On a machine that exercises the knee, this part is the fixed half of a telescopic lever. Measured from the drive shaft's axis, it starts at the hub's flat at 25 mm, and two side ribs support it out to 100 mm. A 25.4 mm square bar with 2.5 mm corners slides in it; the bar's inner end travels from 26 to 178 mm. An M10 clamp screw enters at 220 mm, through the side that faces forward; its thread is in a 12.7 mm thick boss welded onto that side. A plate on the bar comes as close as 271 mm. The shin loads the bar fore and aft, 146 mm to one side of the lever: 2.75 kN at 247 mm from the axis, falling to 1.7 kN at 400 mm. Sweat and disinfectant reach it, and 300 are made a year.

The bar sets the inside, so the job is to find a stock tube that fits it and is strong enough. A 34.925 mm square tube with a 4.6 mm wall is 25.7 mm inside, which leaves the bar 0.3 mm of play. The inner bead of a welded tube can be higher than that and stop the bar, so the tube must be bought with its bead scarfed flush. It is sawn to 239 mm and ends at 264, 7 mm short of the plate on the bar.

Bending is worst at the ribs' tips with the lever at full length: 1.7 kN × 0.3 m = 510 N m on 4,460 mm³, or about 115 MPa. Twisting is worst at the shortest setting: 2.75 kN × 0.146 m = 401 N m, about 48 MPa in shear. S355 carries both with room for daily repeated load. The only feature is an 11 mm hole for the clamp screw in one wall. The tube is chromed against sweat. Chrome hardly reaches down the bore, which the hub closes at one end, so the inside must be coated with rust-preventing grease before the bar goes in.

CAD program (CadQuery, mm):

```python
"""Lever tube."""

import cadquery as cq

CLEAR = {3: 3.4, 4: 4.5, 5: 5.5, 6: 6.6, 8: 9, 10: 11, 12: 13.5}
LEVER_TUBE = 34.925
LEVER_WALL = 4.6
LEVER_END = 264
HUB_FLAT = 25
LEVER_CLAMP = 220


def box_section(width, height, wall, length):
    """Structural tube: the corners' outer radius is one and a half walls."""
    outer = cq.Workplane("XY").rect(width, height).extrude(length).edges("|Z").fillet(1.5 * wall)
    bore = (
        cq.Workplane("XY")
        .rect(width - 2 * wall, height - 2 * wall)
        .extrude(length)
        .edges("|Z")
        .fillet(wall / 2)
    )
    return outer.cut(bore)


tube = box_section(LEVER_TUBE, LEVER_TUBE, LEVER_WALL, LEVER_END - HUB_FLAT).translate((0, 0, HUB_FLAT))
clamp_hole = (
    cq.Workplane("YZ", origin=(-LEVER_TUBE / 2, 0, LEVER_CLAMP))
    .circle(CLEAR[10] / 2)
    .extrude(LEVER_WALL)
)

result = tube.cut(clamp_hole)
```
